Between the roll and pitch joints of a small robot arm sits a bracket: the roll servo's horn turns it, and it holds the pitch servo. Quantity 100 a year, indoors.

Measure from the roll horn's face, with x forward along the roll axis. The horn has two arms along y, 20 long, 6.8 wide and 2 thick, with 2 mm screws at y = ±4.5. Behind it, the forearm's end face is at x = -3.2.

The pitch axis runs parallel to z at x = 28.5, y = 5.2, with its horn face at z = 17. The gripper's arm swings half a turn over it, above z = 16. The pitch horn is like the roll horn, so its arms reach down to z = 15. The gripper's palm hangs lower than its arm, and at the end of the swing its back edge lies beside the bracket, 18 from the pitch axis. The pitch servo's ear tops are 13.2 below its horn face. Its ears are 32.2 long, from 21.3 behind the axis to 10.9 ahead; its case is 11.8 wide, and its lead leaves at the front, low down.

Both joints carry 0.10 N m in use and 0.18 at stall.

An open box does both jobs: its end wall takes the roll horn and its pocket the pitch servo. Printed in PLA with the pocket up, it needs no support.

The box is 46 long, 33 wide and 28 high. Its sides are 16.5 from the pitch axis, which leaves 1.5 to the gripper's palm. Its end wall is 4 thick and the horn lies 1 mm deep in it, so the slot helps the two screws to carry the torque. That leaves 2.2 to the forearm. The servo goes in from below until its ears meet a seat at z = 3.8. The top is at z = 14, which keeps it 2 mm under the gripper's swinging arm and 1 mm under the pitch horn's.

Inside, the pocket is 38.5 long, enough for the 32.2 ears, and the round nose follows the pitch axis. The lower rim is scooped away toward the nose, which leaves the servo's lead free to run out.

The pitch servo covers the roll horn's screw at y = 4.5, so the bracket goes on its horn first.

The model, in CadQuery:

```python
"""Wrist bracket. From its end wall along x; the pitch servo comes in from -z.

The origin is not the brief's: x = 0 is the end wall's outer face, 1 behind the roll horn's face,
and y = 0 is in line with the pitch axis, so the roll axis lies at y = -5.2.
"""

import math
import cadquery as cq


class MICRO:
    length, width, ear, pitch = 22.2, 11.8, 2.4, 27.8
    up, nose = 6.8, 5.9
    collar, collar_top, idler = 11.4, 10.8, 5.6
    hub, face, horn, horn_holes = 6.8, 15.6, 20, 4.5
    mid = nose - length / 2  # middle of the case, from the output
    ear_holes = [(mid - pitch / 2, 0), (mid + pitch / 2, 0)]
    seat = face - ear  # from the ears' top to the horn's face


HORN_LET_IN = 1  # a micro horn lies so deep in the piece that it drives
SEAT_PLAY = 0.5  # round a servo's case
FIT = 0.3  # a horn's play in its slot, and the lead-in and spare depth of a servo's pocket
RECESS_DRAFT = 35  # leads a horn in, and prints on an upright wall without support
PILOT_MICRO = 1.6
CLEAR_MICRO = 2.3  # for 2 mm screws
MICRO_SHAFT_HOLE = 12.5
DRIVER_HOLE = 4.6
WRIST_W, WRIST_T, WRIST_WALL, WRIST_END_WALL, PITCH_X = 33, 28, 3.5, 4, 29.5
WRIST_SCOOP = [(4, -WRIST_T / 2), (22, -3.5), (PITCH_X + WRIST_W / 2 + 1, 1.5)]
PITCH_HORN_Z = 17


def case_room(servo, depth):
    """The pocket that locates a servo's case, with its lead-in at z = 0."""
    size = servo.length + SEAT_PLAY, servo.width + SEAT_PLAY
    middle = cq.Workplane("XY", origin=(servo.mid, 0, 0))
    lead_in = middle.rect(size[0] + 2 * FIT, size[1] + 2 * FIT).extrude(FIT, taper=45)
    return middle.rect(*size).extrude(depth).union(lead_in)


def servo_seat(servo, pilot, pilot_depth, shaft_hole):
    """What a link leaves free for a servo that comes shaft first: z = 0 is the face that the ears' tops meet, +z goes into the link."""
    collar = (
        cq.Workplane("XY", origin=(-servo.collar / 2, 0, 0))
        .slot2D(1.3 * servo.idler + 1, servo.idler + 1)
        .extrude(servo.collar_top - servo.ear + FIT)
    )
    shaft = (
        cq.Workplane("XY", origin=(0, 0, servo.up - servo.ear))
        .circle(shaft_hole / 2)
        .extrude(servo.face - servo.up)
    )
    pilots = cq.Workplane("XY").pushPoints(servo.ear_holes).circle(pilot / 2).extrude(pilot_depth)
    return case_room(servo, servo.up - servo.ear + FIT).union(collar).union(shaft).union(pilots)


def horn_seat(plane, through):
    """What a piece leaves free for a micro horn, its two screws and the driver: the plane is the piece's face, its normal goes into it."""
    flare = 2 * HORN_LET_IN * math.tan(math.radians(RECESS_DRAFT))
    recess = (
        cq.Workplane(plane)
        .slot2D(MICRO.horn + FIT + flare, MICRO.hub + FIT + flare)
        .extrude(HORN_LET_IN, taper=RECESS_DRAFT)
    )
    driver = cq.Workplane(plane).circle(DRIVER_HOLE / 2).extrude(through)
    screws = (
        cq.Workplane(plane)
        .pushPoints([(-MICRO.horn_holes, 0), (MICRO.horn_holes, 0)])
        .circle(CLEAR_MICRO / 2)
        .extrude(through)
    )
    return recess.union(driver).union(screws)


def outline(wall, end_wall, z=0):
    half = WRIST_W / 2 - wall
    return (
        cq.Workplane("XY", origin=(0, 0, z))
        .moveTo(PITCH_X, half)
        .lineTo(end_wall, half)
        .lineTo(end_wall, -half)
        .lineTo(PITCH_X, -half)
        .threePointArc((PITCH_X + half, 0), (PITCH_X, half))
        .close()
    )


seat = PITCH_HORN_Z - MICRO.seat
roll_face = cq.Plane(origin=(0, MICRO.mid, 0), xDir=(0, -1, 0), normal=(1, 0, 0))

scoop = (
    cq.Workplane("XZ")
    .moveTo(*WRIST_SCOOP[0])
    .threePointArc(WRIST_SCOOP[1], WRIST_SCOOP[2])
    .lineTo(WRIST_SCOOP[2][0], -WRIST_T)
    .lineTo(WRIST_SCOOP[0][0], -WRIST_T)
    .close()
    .extrude(WRIST_W, both=True)
)

bracket = outline(0, 0).extrude(WRIST_T / 2, both=True).cut(scoop)
bracket = (
    bracket.faces()
    .filter(lambda f: f.normalAt().z < -0.5)
    .edges()
    .filter(lambda e: abs(e.Center().y) > 1 or e.Center().x > PITCH_X)
    .fillet(1.5)
)
bracket = bracket.faces(">Z").edges().filter(lambda e: e.Center().x > 1).fillet(2)
bracket = (
    bracket.cut(outline(WRIST_WALL, WRIST_END_WALL, seat).extrude(-WRIST_T))
    .cut(servo_seat(MICRO, PILOT_MICRO, 7, MICRO_SHAFT_HOLE).translate((PITCH_X, 0, seat)))
    .cut(horn_seat(roll_face, WRIST_END_WALL))
)

result = bracket
```
